A block inside the channel-shaped handle of a crimper keeps its cheeks apart and holds the pin that locks the depth dial. The datum is the tool's crimping axis, with x along the handle. The cheeks are 10 mm apart, and the channel's floor is at y = -22.5, with folds of 2.5 mm inside radius. The hardened 2.5 mm pin stands at (84.3, -4.3), square to the cheeks, and rises 4 mm beyond the upper cheek's inner face; the dial pushes it sideways with up to 0.5 kN. A strut's eye sweeps a circle of 8.8 mm radius about (69.5, -4.3), and its housing sweeps the floor up to x = 56. The tail of the strut's rack passes beneath the eye, as low as y = -17.8 and as far as x = 71.2. The cheek's open edge is above y = 6 here. The block must not shift, as the pin's place sets the crimp depth. 4,000 are made a year.

The pin needs depth to stand firm, so the block fills the channel: 9.9 mm thick, with the pin pressed through all of it. Its upright part begins at x = 80, 1.7 mm clear of the strut's eye.

A low foot, 3.7 mm high, runs along the floor beneath the eye to x = 60, 1 mm clear of the rack's tail. It gives room for a 4 mm dowel and an M3 screw far from the pin; a second M3 screw comes through the upper cheek. The dowel fixes the place, and the screws hold the block against two faces.

The foot's long edges have 2.15 mm chamfers, so that it seats on the floor past the folds once tumbling has taken off the corners. Larger ones would thin the 0.8 mm beside the dowel hole. C45 steel holds a pressed pin and M3 threads well. The block is milled with round inside corners, reamed, tapped and blackened.

CAD program (FreeCAD, mm):

```python
"""Anchor. Keeps the cheeks apart beside the selector, and holds the index pin."""

from math import cos, radians, sin

import FreeCAD as App
import Part
from FreeCAD import Vector

SHEET = 2.5
SPINE_Y = -25
CHEEK_SCREW, SPINE_SCREW_X, SPINE_PIN_X, SPINE_PIN_D = (89.7, -6.8), 75.6, 66, 4
M3 = 3
PRESS = 0.02
POST = (69.5, -4.3)
INDEX_R = 14.8
INDEX_D = 2.5
ANCHOR_X, ANCHOR_Y, ANCHOR_T, ANCHOR_EDGE = (60, 80, 94.5), (-18.8, 2.7), 9.9, 2.15  # its foot lies along the spine, chamfered to clear the folds


def polar(r, angle, about=(0, 0)):
    return about[0] + r * cos(radians(angle)), about[1] + r * sin(radians(angle))


INDEX = polar(INDEX_R, 0, POST)


def rounded(corners, thickness):
    """A plate, centred on XY, whose corners are (x, y, radius)."""
    points = [Vector(x, y, -thickness / 2) for x, y, r in corners]
    outline = Part.makePolygon(points + points[:1])
    plate = Part.Face(outline).extrude(Vector(0, 0, thickness))
    for x, y, r in corners:
        if r:
            corner = Vector(x, y, 0)
            edge = min(plate.Edges, key=lambda e: e.CenterOfMass.distanceToPoint(corner))
            plate = plate.makeFillet(r, [edge])
    return plate


def anchor_blank():
    (toe, front, back), (foot, far), spine = ANCHOR_X, ANCHOR_Y, SPINE_Y + SHEET
    return rounded(
        [(toe, spine, 0), (back, spine, 0), (back, far, 6), (front, far, 2), (front, foot, 4.5), (toe, foot, 0)],
        ANCHOR_T,
    )


spine = SPINE_Y + SHEET
anchor = anchor_blank()
spine_edges = [
    e for e in anchor.Edges
    if abs(e.CenterOfMass.y - spine) < 1e-6 and abs(e.CenterOfMass.z) > 1e-6
]
anchor = anchor.makeChamfer(ANCHOR_EDGE, spine_edges)

for (x, y), d in ((INDEX, INDEX_D - PRESS), (CHEEK_SCREW, M3)):
    anchor = anchor.cut(Part.makeCylinder(d / 2, ANCHOR_T + 2, Vector(x, y, -ANCHOR_T / 2 - 1)))

for x, d in ((SPINE_PIN_X, SPINE_PIN_D - PRESS), (SPINE_SCREW_X, M3)):
    anchor = anchor.cut(Part.makeCylinder(d / 2, 8, Vector(x, spine, 0), Vector(0, 1, 0)))

result = anchor
Part.show(result)
```
